Two levers and a latch share one fixed axle, 15.94 in diameter, and something has to keep them apart. Measured from the middle of the axle, the latch's faces are at ±3.97 and the levers' inner faces at ±17. One part goes in each gap. The latch swings 27° and the levers 26°, independently, so neither may be pinched: leave about 0.15 free at each face. Side forces are small, and the pivots are greased. A spring swings past 14.5 from the axle's centre line. Indoor switchgear; 2,000 parts a year.

The gap is 17 − 3.97 = 13.03 mm. Taking off 0.15 at each end gives a sleeve 12.73 long, and that length is the dimension that matters.

The bore is 16.0, so the sleeve slides on the 15.94 axle with 0.06 to spare. An outside diameter of 22 gives a 3 mm wall and a broad face for the levers to rub on, and stays 3.5 mm clear of the spring.

With only light side load, strength decides nothing. I turn it from free-cutting steel, which gives square faces and a true bore in short cycles, and zinc-plate it against rust. All edges have 0.3 chamfers, so no burr can score the levers.

CAD program (CadQuery, mm):

```python
"""Axle sleeve. x = 0 is its end next to the latch, 4.12 from the middle of the axle."""

import cadquery as cq

CAM_T = 7.94
FLOAT = 0.15
BREAK = 0.3
LINK_X = CAM_T / 2 + FLOAT
AXLE_D = 16
SLEEVE_D = 22
LEVER_X = 17

long = LEVER_X - FLOAT - LINK_X
d = SLEEVE_D
bore = AXLE_D

result = (
    cq.Workplane("YZ")
    .circle(d / 2)
    .circle(bore / 2)
    .extrude(long)
    .faces("<X or >X")
    .edges()
    .chamfer(BREAK)
)
```
